The shade of a 40 W desk lamp throws the light on the work and keeps it out of the user's eyes. It hangs on a round housing that enters from the side. Turning the shade about the housing's axis must swing the light down, left or right, so the light has to leave at 45 degrees to that axis. Datum: the point where the axis meets the shade's outside.

- The housing's spigot, 43.6 mm across, passes through the wall and is curled over inside to 47 mm. Its outer fold, 51 mm across, seats on the outside. It is then soldered, before plating.
- The bulb lies on the axis. Its 45 mm globe ends 68.5 mm in from the datum and must stay inside the mouth.
- The swivel holds only 0.15 N m, so the shade's own weight must turn it with less.

It is seen from all sides and handled by its rim. Limit it to 200 mm across. 1,500 a year.

A half sphere suits a spinning lathe and looks the same from every side. I spin it from 0.5 mm brass C260, with an outside radius of 84 mm, then cut the 44 mm side hole and polish it. The nickel plating waits until the housing is soldered in, so that it covers the joint and the soldering can't stain it.

The hole's axis lies 45 degrees from the pole, which sets the light's angle. The globe's centre is then 38 mm from the bowl's centre, or 27 mm behind the plane of the mouth. Its radius is 22.5 mm, so the bulb stays about 4 mm inside.

The thin wall keeps the weight near 0.2 kg. The centre of mass lies about 30 mm off the swivel's axis, so it pulls with 0.2 x 9.81 x 0.03 = 0.06 N m, well under the 0.15.

A bare 0.5 mm edge would cut fingers and bend easily. The rim is rolled outward through 270 degrees into a 3.4 mm bead, which makes the shade 173.8 mm across.

The model, in CadQuery:

```python
"""Shade."""

import math

import cadquery as cq

shade_hole = 44
shade_d = 168
shade_offset = 45
rim_bead_d = 3.4
shade_t, rim_curl = 0.5, 270

r, bead = shade_d / 2 - shade_t, rim_bead_d / 2


def on_arc(radius, angle, x=0):
    """The point at an angle on a circle about (x, 0)."""
    a = math.radians(angle)
    return (x + radius * math.cos(a), radius * math.sin(a))


# The bowl is a half sphere about the origin that opens to +z, with a rolled rim.
rim_x = r + bead
rim_mid, rim_end = 180 - rim_curl / 2, 180 - rim_curl
shade = (
    cq.Workplane("XZ")
    .moveTo(0, -r)
    .threePointArc(on_arc(r, -45), (r, 0))
    .threePointArc(on_arc(bead, rim_mid, rim_x), on_arc(bead, rim_end, rim_x))
    .lineTo(*on_arc(bead - shade_t, rim_end, rim_x))
    .threePointArc(on_arc(bead - shade_t, rim_mid, rim_x), (r + shade_t, 0))
    .threePointArc(on_arc(r + shade_t, -45), (0, -r - shade_t))
    .close()
    .revolve(360, (0, 0, 0), (0, 1, 0))
)

hole = (
    cq.Workplane("XY")
    .circle(shade_hole / 2)
    .extrude(-shade_d)
    .rotate((0, 0, 0), (0, 1, 0), shade_offset)
)

result = shade.cut(hole)
```
